- Closes the joint between a power module's plastic frame and its copper baseplate. It holds back liquid silicone gel, poured 6 mm deep, and later keeps out dust and damp.
- Datum: centre of the baseplate's top face. The plate is 106.5 x 40 mm.
- The frame's flat underside surrounds a 71 x 33.3 mm window. A groove 1.2 mm wide and 0.4 mm deep runs round it on a 74.4 x 36.7 mm centre line.
- Two metal bushes, 93 mm apart, set the gap: 0.25 mm over a flat plate. Plates are rolled 0.4 mm hollow, for gaps of 0.45 mm at the window's ends and 0.7 mm at mid-length; soldering has since removed half or more.
- The bushes carry all screw force.
- Frame and plate warm by about 80 K; their expansion differs by roughly 20 ppm/K.
- Bare copper and aluminium wires share the enclosed space.
- 200,000 a year.

The gap varies along the plate and between plates, so a cut gasket would be crushed in one place and loose in another. A wet bead of silicone adhesive, dispensed on the plate and pressed flat by the frame, takes up the difference and then cures. It must be a neutral-curing grade, because acetic acid would attack the copper inside.

The flattened line is 3 mm wide. Between the window and the plate's long edge there is about 3.35 mm, so it uses nearly all the land and stops 0.35 mm short of the edge. Its outer corners have a 4 mm radius round inner ones of 1 mm, which keeps the width even through the turn.

Silicone also fills the frame's groove, forming a 1.2 x 0.4 mm rib that keys the joint sideways. Heating shifts the ends by about 20e-6 x 80 x 38.5 = 0.06 mm, a quarter of the thinnest gap, which soft silicone can follow.

The part in FreeCAD (millimetres):

```python
"""Seal. Z = 0 is the underside of the plate's middle, 3 mm below the datum."""

import math

import FreeCAD as App
import Part
from FreeCAD import Vector

PLATE_T = 3
FRAME_Z = 3.25
PLATE_L, PLATE_W = 106.5, 40
BOW_R, BOW_ANGLE = 2500, 0.8  # an arc 70 long, and the slope of the straight ends
HOUSING_Z = 0.45  # how far those ends lift the housing
GRID = 3.81
ROW_Y, END_X = 5.5 * GRID, 39.8
LEDGE_REACH = 4.3
ROOM_R = 1
SEAL_W, KEY_REACH, KEY_W, KEY_H = 3, 3.2, 1.2, 0.4  # the glue line, and the groove that keys it


def inside_pins(reach, top, radius=ROOM_R):
    """A block with rounded corners, its sides so far inside the rows of contact pins that stand round the frame."""
    length, width, height = 2 * (END_X - reach), 2 * (ROW_Y - reach), PLATE_T / 2
    block = Part.makeBox(length, width, height, Vector(-length / 2, -width / 2, top - height))
    corners = [e for e in block.Edges if e.BoundBox.ZLength > height / 2]
    return block.makeFillet(radius, corners)


def band(reach, width, top):
    """A strip round such a block."""
    return inside_pins(reach - width, top, ROOM_R + width).cut(inside_pins(reach, top))


def make_baseplate():
    """The baseplate's bowed top and all that lies below it, down to z = 0."""
    slope = math.radians(BOW_ANGLE)
    apex = PLATE_T + BOW_R - BOW_R / math.cos(slope)  # where the top faces of the straight ends would meet
    end_x, end_z = PLATE_L / 2, apex + PLATE_L / 2 * math.tan(slope)
    bow_x, bow_z = BOW_R * math.sin(slope), PLATE_T + BOW_R * (1 - math.cos(slope))
    y = -PLATE_W / 2
    left, right = Vector(-bow_x, y, bow_z), Vector(bow_x, y, bow_z)
    bow = Part.Arc(left, Vector(0, y, PLATE_T), right).toShape()
    rest = Part.makePolygon([
        right,
        Vector(end_x, y, end_z),
        Vector(end_x, y, 0),
        Vector(-end_x, y, 0),
        Vector(-end_x, y, end_z),
        left,
    ])
    profile = Part.Face(Part.Wire([bow] + rest.Edges))
    return profile.extrude(Vector(0, PLATE_W, 0))


line = band(LEDGE_REACH, SEAL_W, HOUSING_Z + FRAME_Z)
key = band(KEY_REACH, KEY_W, HOUSING_Z + FRAME_Z + KEY_H)
plate = make_baseplate()
seal = line.fuse(key).cut(plate).removeSplitter()

result = seal
Part.show(result)
```
